Each arm of a cargo drone is a tube, 80 mm outside and 70 mm inside, pushed into the frame until it meets a stop. The stop also holds the electrical socket that the arm's plug enters on the way in.

Datum: the frame's lower plate, directly under the centre of the tube's end. There the tube's axis is 44.3 mm up, and it rises outward at 4°. The end is cut square to the axis.

The socket's body is 56 mm across and passes through the stop on that axis. Its ears lie against the stop's inner side and take two 2.9 mm tapping screws, 35 mm to either side. An upper plate lies 104 mm above the lower one. The clamp round the tube begins 10 mm outward of its end.

Allow for a 300 N shove during fitting. It is dry in there. Yearly need: 120.

The part is a wall for the tube to butt on, and a foot to hold it up. The wall is tilted 4°, so the tube's whole rim meets it. It is 88 mm wide and reaches 42 mm above the axis, which covers the 80 mm tube all round.

Printed PA12 suits a tilted wall on a level foot, needs no tool for 120 a year, and insulates. At 8 mm thick, the wall bends at its foot under 300 N × 44 mm with about 14 MPa. The thickness also gives the ears' screws a hold; their pilot holes are 2.3 mm.

The socket's opening is 56.6 mm, for 0.3 mm of play all round. The foot runs 32 mm inward, away from the clamp, and is 7 mm thick. Two M4 screws, 72 mm apart, go down through it into the plate, one on each side of the socket. The shove bends the foot harder than the wall: across the screw holes 79 mm of its width are left, which gives about 20 MPa. Printed PA12 breaks at about 45 MPa, so both hold.

The part in build123d (millimetres):

```python
"""Arm stop."""

import math
from functools import cache
from build123d import *

DIHEDRAL = 4
FRAME_Z = 1012  # height of the spars' (the arm tubes') axes in the middle of the clamps round them
SOCKET_R = 300
SOCKET_H = 52
PLATE_TOP = FRAME_Z - SOCKET_H
ARM_PLUG_D = 56
ARM_SOCKET_EARS = 35
PLUG_PLAY = 0.3
ARM_STOP, ARM_STOP_FOOT, ARM_STOP_SCREW = (8, 88, 42), (32, 7), (-22, 36)  # wall: thick, wide, above the axis
PILOT_D = 2.3
SPAR_FROM = 190
CLEAR = {3: 3.2, 4: 4.5, 5: 5.5, 6: 6.6, 8: 9, 10: 11}
SLOPE = math.tan(math.radians(DIHEDRAL))
ARM_Z = FRAME_Z - SOCKET_R * SLOPE
TILT = Rot(0, -DIHEDRAL, 0)
BOTH = (1, -1)
TO_X = Rot(0, 90, 0)


def turned(bearing, x, y=0):
    """The point (x, y), turned about the origin by so many degrees."""
    point = Vector(x, y).rotate(Axis.Z, bearing)
    return point.X, point.Y


ROOT_X, ROOT_Z = turned(DIHEDRAL, SPAR_FROM)
ROOT_FACE = Pos(0, 0, ARM_Z + ROOT_Z - PLATE_TOP) * TILT  # the spar's end, from the foot of its stop
ARM_STOP_HOLES = [(ARM_STOP_SCREW[0], s * ARM_STOP_SCREW[1]) for s in BOTH]
ARM_SOCKET_HOLES = [(0, s * ARM_SOCKET_EARS) for s in BOTH]


@cache
def make_arm_stop():
    """The spar's end butts on its wall, which holds the arm's socket in line with the plug."""
    thick, width, above = ARM_STOP
    with BuildPart() as stop:
        with Locations(ROOT_FACE * Pos(0, 0, above)):
            Box(thick, width, 2 * SOCKET_H, align=(Align.MAX, Align.CENTER, Align.MAX))
        split(bisect_by=Plane.XY)
        Box(ARM_STOP_FOOT[0], width, ARM_STOP_FOOT[1], align=(Align.MAX, Align.CENTER, Align.MIN))
        with BuildSketch(Plane(ROOT_FACE * TO_X)):
            Circle(ARM_PLUG_D / 2 + PLUG_PLAY)
            with Locations(*ARM_SOCKET_HOLES):
                Circle(PILOT_D / 2)
        extrude(amount=-thick, mode=Mode.SUBTRACT)
        with Locations(*ARM_STOP_HOLES):
            Hole(CLEAR[4] / 2)
    return stop.part


result = make_arm_stop()
```
